Design the turning platform for a laser range finder on a household robot: 333 rpm, about 3 mN m, 100,000 a year. Heights are from the bearing's lower face; everything is about its axis.

- Bearing 6805 (25 × 37 × 7); its outer ring turns with you.
- Fixed base plate, top at −1.5.
- Round belt, 1.5 mm, centred at 2.2, running on 53.5 mm diameter.
- Fixed light barrier at 22.6 mm radius, 3.6 wide along the radius, 6 long, up to 6.0: a slot 2.2 wide, open above 3.0. It needs 15 marks a turn, one of them different.
- Fixed coil, 20.5 across, up to 5.5. Its partner, 19 × 3, turns with you, lower face at 6.5; two cores go up from it.
- Range finder, 34 g, stands at 11.5 with two screws 25 apart.
- A hood, 60 outside and 56.8 inside, goes on top. The surrounding trim has a 63 mm hole.

The scan must not wobble. Indoor dust.

Platform, belt drum, bearing housing and angle marks all share one axis, so I mould them as one ABS part. Only the bearing's seat needs more accuracy than moulding gives. It is moulded undersize and bored to 36.92 mm, a light press on the thin outer ring.

The platform is 60 mm across and 2 mm thick, its top at 11.5. A 40.6 mm housing hangs from it round the bearing, with a shoulder above the ring. Inside the shoulder there is room for the turning coil, glued under the platform, and an 8 mm hole lets its cores through.

The drum's draft makes it 53.5 mm at the belt's height. Its lower edge stays 1 mm above the base plate.

Between drum and housing hang 15 vanes, 1 mm thick in the 2.2 mm slot. Fourteen are 4.4 mm long and one is 2.4, which marks zero. They end 1 mm above the slot's floor. A 2 mm rim on top centres the hood.

CAD program (CadQuery, mm):

```python
"""Turret rotor."""

import math
import cadquery as cq

DRAFT, LEAST_DRAFT = 1.0, 0.6
SMALL_CLEAR = 2.5
PRESS = 0.08
TURRET_BEARING_Z = 66.5
TURRET_PLATFORM = 78
TURRET_HEAD_R = 30
BELT_D = 1.5
BELT_LARGE = 55


def lean(height, draft=DRAFT):
    """How far a drafted wall moves sideways over a height."""
    return height * math.tan(math.radians(draft))


TURRET_BEARING = (25, 37, 7, 28.8)  # 6805: bore, outside, width, inner ring's outside
INDEX_R = 22.6


def make_turret_rotor():
    """Platform of the range finder on a drum that the belt drives; the 15 vanes inside the drum give the angle. The bearing's seat is bored.
    The bearing's lower face, from which the brief counts heights, lies at z = TURRET_BEARING_Z."""
    under = TURRET_PLATFORM - 2
    seat_top = TURRET_BEARING_Z + TURRET_BEARING[2]
    seat_r = (TURRET_BEARING[1] - PRESS) / 2
    mouth_r = (TURRET_BEARING[1] + 0.6) / 2
    bore_r = (TURRET_BEARING[1] - 3) / 2
    housing_r = (TURRET_BEARING[1] + 3.6) / 2
    drum_r = (BELT_LARGE - BELT_D + 0.15) / 2
    drum_bore_r = (BELT_LARGE - BELT_D - 3.6) / 2
    drum_z = TURRET_BEARING_Z - 0.5
    drum_lean = lean(under - drum_z, LEAST_DRAFT)

    # platform, bearing housing and belt drum
    rotor = (
        cq.Workplane("XZ")
        .polyline([
            (0, under),
            (bore_r - lean(under - TURRET_BEARING_Z), under),
            (bore_r - lean(seat_top - TURRET_BEARING_Z), seat_top),
            (seat_r, seat_top),
            (seat_r, TURRET_BEARING_Z + mouth_r - seat_r),
            (mouth_r, TURRET_BEARING_Z),
            (housing_r - lean(under - TURRET_BEARING_Z, LEAST_DRAFT), TURRET_BEARING_Z),
            (housing_r, under),
            (drum_bore_r, under),
            (drum_bore_r + drum_lean, drum_z),
            (drum_r - drum_lean, drum_z),
            (drum_r, under),
            (TURRET_HEAD_R, under),
            (TURRET_HEAD_R - lean(TURRET_PLATFORM - under), TURRET_PLATFORM),
            (0, TURRET_PLATFORM),
        ])
        .close()
        .revolve(360, (0, 0, 0), (0, 1, 0))
    )

    # vanes, the first one narrower
    below = cq.Workplane("XY", origin=(0, 0, under))
    first = below.center(INDEX_R, 0).rect(1, 2.4).extrude(70.5 - under, taper=LEAST_DRAFT)
    others = (
        cq.Workplane("XY", origin=(0, 0, under))
        .polarArray(INDEX_R, 24, 24, 14, fill=False)
        .rect(1, 4.4)
        .extrude(70.5 - under, taper=LEAST_DRAFT)
    )
    rotor = rotor.union(first).union(others)

    # cable hole and the finder's screws
    holes = (
        cq.Workplane("XY", origin=(0, 0, 70))
        .circle(8 / 2)
        .pushPoints(FINDER_SCREWS)
        .circle(SMALL_CLEAR / 2)
        .extrude(10)
    )
    rotor = rotor.cut(holes)

    # rim on the platform
    rim = (
        cq.Workplane("XY", origin=(0, 0, TURRET_PLATFORM))
        .circle(TURRET_HEAD_R - 3.4 / 2)
        .circle(TURRET_HEAD_R - 6.2 / 2)
        .extrude(2)
    )
    return rotor.union(rim)


FINDER_SCREWS = [(s * 12.5, 0) for s in (1, -1)]

result = make_turret_rotor()
```
